- Closes the open cable channel on a robot's lower arm and holds the cable bundle in it.
- Datum: the arm's lower joint axis; z runs up the arm, x from its centreline.
- The arm's milled face is flat to x = ±61. The channel in it is 20 mm deep, 42 mm wide at its floor and 51 mm at its mouth.
- Tapped holes in the face: M8 at x = ±42, z = 213 and 598. M6 holes at x = ±42, z = 232 and 579 must stay usable.
- The bundle is 29 mm across. It leaves past z = 127 and z = 686 in free loops about 0.6 m long, which tug and bend it at every move.
- It must be held at both ends and in between, and be tied before the cover goes on.
- Oily hall, frequent knocks. 2,000 a year.

A 29 mm bundle doesn't fit a 20 mm channel, so the cover has to add depth. I bend it as a hat from 2 mm DC01 sheet: a 40 mm crown, walls sloping at 60°, and 19 mm brims on the arm's face. The crown's inside stands 20.3 mm above that face, which makes 40.3 mm in all.

Laser cutting and four long bends need no tool of their own. The sheet is painted against the oily air.

The brims carry 8.5 mm holes for the four M8 screws and 6.6 mm holes over the spare M6 threads.

Beyond the hat, the crown runs on as a 68 mm wide tongue at each end. Each tongue has two pairs of 5 mm tie holes, 23 or 24 mm apart along the arm. Two ties hold the bundle's direction as well as its place, so the loop's bending stops there. Two more pairs, at z = 257 and 554, hold the middle.

The tongues' ends lie 29 mm past the outer tie below and 26 mm above, where each loop bends the bundle against the sheet's edge. A bare edge could chafe it through. So a strip of 2 mm nitrile rubber, as wide as the tongue, is folded over each end and reaches 15 mm along both faces. It is punched to match the four 3 mm holes beside the bundle. Two 2.5 mm cable ties through them, with their heads outside, hold it down before the bundle is laid.

The model, in build123d:

```python
"""Arm cover."""

import math
from collections import namedtuple
from build123d import *

CENTRE = (0, 0)
STOCK = 3  # on cast faces that are machined
LEAD = 0.5  # lead-in chamfer
DRILL_POINT = 140


def polar(r, angle, about=CENTRE):
    return about[0] + r * math.cos(math.radians(angle)), about[1] + r * math.sin(math.radians(angle))


ARM_FACE = -236
ARM_COVER_SCREWS = [(x, z) for x in (-42, 42) for z in (213, 598)]
ARM_SPARE_HOLES = [(x, z) for x in (-42, 42) for z in (232, 579)]
CUT = Mode.SUBTRACT


def at_y(y):
    return Plane.XZ.offset(-y)  # sketched in x, z


def polygon(plane, corners, r=0):
    """A sketch with its corners rounded by r, or by their own third number."""
    with BuildSketch(plane) as sketch:
        Polygon(*[c[:2] for c in corners], align=None)
        for c in corners:
            if radius := c[2] if len(c) > 2 else r:
                fillet(sketch.vertices().sort_by_distance((c[0], c[1], 0))[0], radius)
    return sketch.sketch


def discs(plane, d, points=(CENTRE,)):
    with BuildSketch(plane) as sketch:
        with Locations(*points):
            Circle(d / 2)
    return sketch.sketch


def box(u0, u1, v0, v1):
    return [(u0, v0), (u1, v0), (u1, v1), (u0, v1)]


def spin(profile, plane=Plane.XY, mode=Mode.ADD):
    """Revolves (radius, height) corners about the plane's normal."""
    section = Plane(plane.origin, x_dir=plane.x_dir, z_dir=-plane.y_dir)
    revolve(polygon(section, profile), Axis(plane.origin, plane.z_dir), mode=mode)


Flat = namedtuple("Flat", "side corners r above", defaults=(0, STOCK + 1))  # a milled face
Seat = namedtuple("Seat", "side points d depth above fit boss", defaults=(0, False, 0))  # a round recess; with boss, a ring about a spigot
Hole = namedtuple("Hole", "side points d depth above thread length fit fine", defaults=(0, 0, 0, False, 0))  # drilled; tapped or reamed; fine: the pitch, if not coarse


def spots(side, points=(CENTRE,)):
    """Places on a side, with z pointing out of the metal."""
    plane = side.plane
    return [Plane(plane.from_local_coords(tuple(p)), x_dir=plane.x_dir, z_dir=plane.z_dir * side.way).location for p in points]


def cutter(cut):
    """The room that one machined feature takes."""
    with BuildPart() as tool:
        if isinstance(cut, Flat):
            extrude(polygon(cut.side.plane, cut.corners, cut.r), cut.above, dir=cut.side.plane.z_dir * cut.side.way)
            return [tool.part]
        r = cut.d / 2
        if isinstance(cut, Hole) and cut.thread:
            mouth = [(r, -cut.length), (cut.thread / 2, -cut.length), (cut.thread / 2, 0)]
        else:
            mouth = [(r, -LEAD), (r + LEAD, 0)] if cut.fit and not cut.above else [(r, cut.above)]
        inner = cut.boss / 2 if isinstance(cut, Seat) else 0
        point = r / math.tan(math.radians(DRILL_POINT / 2)) if isinstance(cut, Hole) else 0
        spin([(inner, -cut.depth - point), (r, -cut.depth), *mouth, (inner, cut.above)])
    return [place * tool.part for place in spots(cut.side, cut.points)]


def machine(cuts):
    if cuts:
        add([room for cut in cuts for room in cutter(cut)], mode=CUT)


Sheet = namedtuple("Sheet", "plane thickness radius panel")
Panel = namedtuple("Panel", "corners holes flaps", defaults=((), ()))
Flap = namedtuple("Flap", "start end angle panel")


def punched(points, d):
    return [(u, v, d) for u, v in points]


def fold(sheet):
    plane, t, r, panel = sheet
    with BuildSketch(plane) as blank:
        add(polygon(Plane.XY, panel.corners))
        for hole in panel.holes:
            add(polygon(Plane.XY, hole) if isinstance(hole, list) else discs(Plane.XY, hole[2], [hole[:2]]), mode=CUT)
    extrude(blank.sketch, t, dir=plane.z_dir)
    for flap in panel.flaps:
        start, end = plane.from_local_coords(flap.start), plane.from_local_coords(flap.end)
        edge, up = Plane(start, x_dir=end - start, z_dir=plane.z_dir), flap.angle > 0
        pivot = t + r if up else -r
        section = polygon(Plane(start, x_dir=edge.x_dir, z_dir=-edge.y_dir), box(0, (end - start).length, 0, t))
        revolve(section, Axis(start + edge.z_dir * pivot, edge.x_dir if up else -edge.x_dir), abs(flap.angle))
        fold(Sheet(Plane(edge.location * Pos(0, 0, pivot) * Rot(flap.angle, 0, 0) * Pos(0, 0, -pivot)), t, r, flap.panel))


HAT_Z, HAT_HALF, HAT_SLOPE, HAT_WALL, HAT_T = (168, 644), 20, 60, 20, 2
HAT_LENGTH = HAT_Z[1] - HAT_Z[0]
HAT_RISE = 3 * HAT_T * (1 - polar(1, HAT_SLOPE)[0]) + polar(HAT_WALL, HAT_SLOPE)[1]
HAT_BRIM_X = HAT_HALF + 3 * HAT_T * polar(1, HAT_SLOPE)[1] + polar(HAT_WALL, HAT_SLOPE)[0]


def hat_side(start, end):
    holes = [(abs(z - start[1]), x - HAT_BRIM_X, d) for points, d in ((ARM_COVER_SCREWS, 8.5), (ARM_SPARE_HOLES, 6.6)) for x, z in points if x > 0]
    brim = Panel([(0, 0), (HAT_LENGTH, 0), (HAT_LENGTH, 19, 6), (0, 19, 6)], holes)
    return Flap(start, end, -HAT_SLOPE, Panel(box(0, HAT_LENGTH, 0, HAT_WALL), [], [Flap((0, HAT_WALL), (HAT_LENGTH, HAT_WALL), HAT_SLOPE, brim)]))


HAT_EDGE = [(34, 98, 4), (34, 154, 3), (17, 163), (17, HAT_Z[0]), (HAT_HALF, HAT_Z[0]), (HAT_HALF, HAT_Z[1]), (17, HAT_Z[1]), (17, 649), (34, 658, 3), (34, 712, 4)]
ARM_TIES = [(19, 127), (19, 150), (11, 257), (11, 554), (19, 662), (19, 686)]
ARM_COVER = Sheet(at_y(ARM_FACE - HAT_RISE), HAT_T, HAT_T, Panel(
    HAT_EDGE + [(-c[0], *c[1:]) for c in reversed(HAT_EDGE)],
    punched([(s * x, z) for x, z in ARM_TIES for s in (-1, 1)], 5) + punched([(x, z) for x in (-27, -18, 18, 27) for z in (106, 704)], 3),  # the small holes tie a rubber strip over each end
    [hat_side((-HAT_HALF, HAT_Z[0]), (-HAT_HALF, HAT_Z[1])), hat_side((HAT_HALF, HAT_Z[1]), (HAT_HALF, HAT_Z[0]))]))
sheet = ARM_COVER
cuts = ()

with BuildPart() as piece:
    fold(sheet)
    machine(cuts)

result = piece.part
```
